- The part is the visible leg of a floor-standing mixer and carries its water upward.
- Heights are from the floor.
- Foot at 14.5 mm, in a flange with an M25 x 1 thread from 13.5 to 19.5 mm and a plain 25.1 mm socket from there to 33 mm.
- Inside the foot: a 20.7 mm stub with two 2 mm O-rings in 18 mm grooves, at 35 and 39.5 mm. The tube slides over them.
- Top: an elbow's 25.1 mm socket, with its seat at 836 mm.
- A cover with a 24.5 mm rubber ring slides along the outside.
- Load: 100 N forward at 848 mm, without permanent bend.
- Water to 75 °C, 1,000 kPa static; bathroom cleaners outside.
- Quantity: 4,000 a year. Low mass matters.

Bending decides the wall. The moment at the flange's top is 100 N × 815 mm = 81,500 N·mm. A 25 x 2 mm tube has a section modulus of 770 mm³, so it sees 106 MPa, while pressure adds only about 5 MPa. Hard-drawn 70/30 brass carries that. It must be the grade with arsenic, CuZn30As (CW707R), because plain C260 loses its zinc to hot water. A 3 mm wall would add over 0.4 kg to each leg.

The 21 mm bore also suits the O-rings: 2 mm cord in a 1.5 mm gap is squeezed 25%.

The tube is a stock size, cut to 821.5 mm and threaded M25 x 1 at the foot, where the plain socket above shields the thread from the greatest moment. Chamfers of 0.7 mm at the foot lead the thread in outside and the O-rings inside. The top is cut square and brazed into the elbow. Brazing softens the brass there, but the bending moment is almost nil. Polishing and chrome follow the brazing.

CAD program (CadQuery, mm):

```python
"""Standpipe, upright; z = 0 is its foot, 14.5 mm above the floor."""

import cadquery as cq

AXIS_Z = 848
FINE_LEAD = 0.7
FLANGE_RECESS = 13.5
PIPE_ADJUST = 1
PIPE_D, PIPE_WALL = 25, 2
ELBOW_SEAT = 12
PIPE_FOOT = FLANGE_RECESS + PIPE_ADJUST
PIPE_L = AXIS_Z - ELBOW_SEAT - PIPE_FOOT

result = (
    cq.Workplane("XY")
    .circle(PIPE_D / 2)
    .circle(PIPE_D / 2 - PIPE_WALL)
    .extrude(PIPE_L)
    .faces("<Z")
    .edges()
    .chamfer(FINE_LEAD)  # leads for the M25 x 1 thread and the O-rings
)
```
